- Sets how far a bearing carrier stands out of a pump's headplate, and so the rotor's end gap, which must come to 0.10 to 0.14 mm.
- Lies between the headplate's face and the carrier's 78 mm square flange.
- The carrier's round spigot, 72 mm, passes through the middle; four M6 screws pass on a 62 mm square about the same centre.
- Must be changed during assembly with the carrier's spigot and its bearing still in the bore.
- Thickness needed: 0.3 to 0.7 mm.
- PFPE oil, vacuum, no corrosion products.
- Two carriers a pump, 800 pumps a year.

A closed ring could only be changed by pulling the carrier right out. I split it into two equal halves that slide in from opposite sides once the screws are out and the flange is eased off, so each carrier takes a pair and the year needs 3,200.

Each half follows the flange: 78 mm square with 8 mm corners, a 73 mm bore that clears the spigot by 0.5 mm, and two 6.6 mm holes, by which the M6 screws hold it in place. The halves stop 0.5 mm short of the middle line, so they never overlap. At its narrowest the band is 2.5 mm wide; the corners round the screws carry the clamping force.

The drawn thickness is 0.5 mm. Pairs come in steps of 0.025 mm, finer than the 0.04 mm gap band. Stainless shim strip needs no grinding, so the outline is laser cut, and one cutting program serves every step. But the cut leaves a burr, and strip can run 0.01 to 0.02 mm off its nominal thickness, which is most of a step. So each half is deburred flat on both faces, measured with a micrometer and paired with one of the same thickness. The pair is marked with that thickness and picked by it. Two neighbouring steps that are 0.02 mm off in opposite directions can lie 0.025 + 2 x 0.02 = 0.065 mm apart and miss the gap band, so any space over 0.04 mm between marked pairs is filled from another coil of strip.

CAD program (OpenSCAD, mm):

```openscad
// Bearing shim. One of two halves that slide under a carrier's flange. They are
// picked from 0.3 to 0.7 in steps of 0.025; a thinner pair opens the gap.

$fn = 256;

M6_CLEAR = 6.6;
BEARING_OD = 72;
SHIM_T = 0.5;
CLAMP_SIDE = 78;
CLAMP_SCREWS = 62;

eps = 0.01;

module square_of(pitch) {
    for (x = [-1, 1], y = [-1, 1])
        translate([x * pitch / 2, y * pitch / 2])
            children();
}

module bearing_plate(bore, thickness) {
    linear_extrude(thickness)
        difference() {
            hull()
                square_of(CLAMP_SCREWS)
                    circle(r = (CLAMP_SIDE - CLAMP_SCREWS) / 2);
            circle(d = bore);
            square_of(CLAMP_SCREWS)
                circle(d = M6_CLEAR);
        }
}

module shim() {
    intersection() {
        bearing_plate(BEARING_OD + 1, SHIM_T);
        translate([-CLAMP_SIDE / 2 - eps, SHIM_T, -eps])
            cube([CLAMP_SIDE + 2 * eps, CLAMP_SIDE / 2, SHIM_T + 2 * eps]);
    }
}

shim();
```
